- Covers a magnetic switch in the side of a gripper, holds it lengthwise and lets a fitter set its position by about 3.5 mm each way.
- The switch's lamp must be visible.
- Datum: the gripper's side face, on the centreline of its slot; y across the slot, mm.
- Slot: 5.5 wide, 3 deep, longer than the switch; its rim is chamfered 0.3.
- Switch: 4 wide, 2.8 deep, 20 long, lying on the slot's floor; M2.5 threaded hole on its centreline.
- Tapped M2.5 holes at y +7.5 and -7.5; the screw has a washer 6 across and is tightened to 0.07 N m.
- The clip must not turn, and should fit from either side of the slot.
- Knocks, dust, 60 °C.
- Room: 7 outward of the face.
- 2,000 a year.

The lamp calls for a clear part and the knocks for a tough one, so it is polycarbonate, injection moulded. The mould parts at the face that lies on the gripper. All walls have 1° of draft and there are no undercuts.

The clip lies flat on the side face, 13.5 long and 2 thick, rising to 2.7 over the switch. The switch sits 0.2 below the face, so tightening the screw never bends the clip.

A tongue 1.2 thick rests along the slot's wall and stops the clip turning. It leaves 4.2 for the 4 mm switch. A peg of 1.9 stands in the switch's threaded hole, so shifting the clip shifts the switch. The screw's slot, 10 x 2.9, gives the travel.

At 0.07 N m the screw pulls with about 0.07/(0.2 x 0.0025) = 140 N. Over the 11 mm² of plastic under the washer that is some 12 MPa, which polycarbonate bears. Turned half round, the clip fits the other tapped hole.

The model, in build123d:

```python
"""Switch clip. x runs along the body, y up and z outward."""

from build123d import *

SLOT_WIDTH = 5.5  # takes a magnetic switch of the 4 mm slot type, 4 x 2.8 x 20, beside the clip's tongue
CLIP_HOLE_Z = 7.5
CLIP_LENGTH = 13.5
CLIP_TOP = 3
CLIP_BOTTOM = -11
CLIP_THICK = 2
CLIP_LIP = 1.2  # thickness of the top edge
CLIP_RIDGE = 2.7  # thickness over the switch
RIDGE_TOP = 1.6
RIDGE_BOTTOM = -3.2
TONGUE_THICK = 1.2
TONGUE_DEPTH = 1.8
TONGUE_PLAY = 0.1
CLIP_SLOT_WIDTH = 2.9
CLIP_SLOT_LENGTH = 10
CLIP_DRAFT = 1
CLIP_FILLET = 0.5
CLIP_CORNER_R = 1
PEG_D = 1.9
PEG_LENGTH = 1.8
PEG_X = -4.5
PEG_Y = (TONGUE_PLAY + TONGUE_THICK) / 2
PEG_FILLET = 0.3

with BuildPart() as clip:
    for bottom, top, thick in ((CLIP_BOTTOM, CLIP_TOP, CLIP_LIP), (CLIP_BOTTOM, RIDGE_TOP, CLIP_THICK), (RIDGE_BOTTOM, RIDGE_TOP, CLIP_RIDGE)):
        with BuildSketch() as layer:
            with Locations((0, bottom)):
                Rectangle(CLIP_LENGTH, top - bottom, align=(Align.CENTER, Align.MIN))
            if bottom == CLIP_BOTTOM:
                fillet(layer.vertices().group_by(Axis.Y)[0], CLIP_CORNER_R)
        extrude(amount=thick, taper=CLIP_DRAFT)
    with BuildSketch():  # the tongue lies on the slot's lower wall and keeps the clip from turning
        with Locations((0, TONGUE_PLAY - SLOT_WIDTH / 2)):
            Rectangle(CLIP_LENGTH, TONGUE_THICK, align=(Align.CENTER, Align.MIN))
    extrude(amount=TONGUE_DEPTH, dir=(0, 0, -1), taper=CLIP_DRAFT)
    fillet(clip.edges().filter_by(Axis.X).filter_by(lambda edge: edge.is_interior), CLIP_FILLET)
    with BuildSketch():
        with Locations((PEG_X, PEG_Y)):
            Circle(PEG_D / 2)
    extrude(amount=PEG_LENGTH, dir=(0, 0, -1), taper=CLIP_DRAFT)
    fillet(clip.edges(Select.LAST).filter_by(GeomType.CIRCLE).filter_by(lambda edge: edge.is_closed), PEG_FILLET)
    with BuildSketch():
        with Locations((0, -CLIP_HOLE_Z)):
            SlotOverall(CLIP_SLOT_LENGTH, CLIP_SLOT_WIDTH)
    extrude(amount=CLIP_THICK, taper=-CLIP_DRAFT, mode=Mode.SUBTRACT)

result = clip.part
```
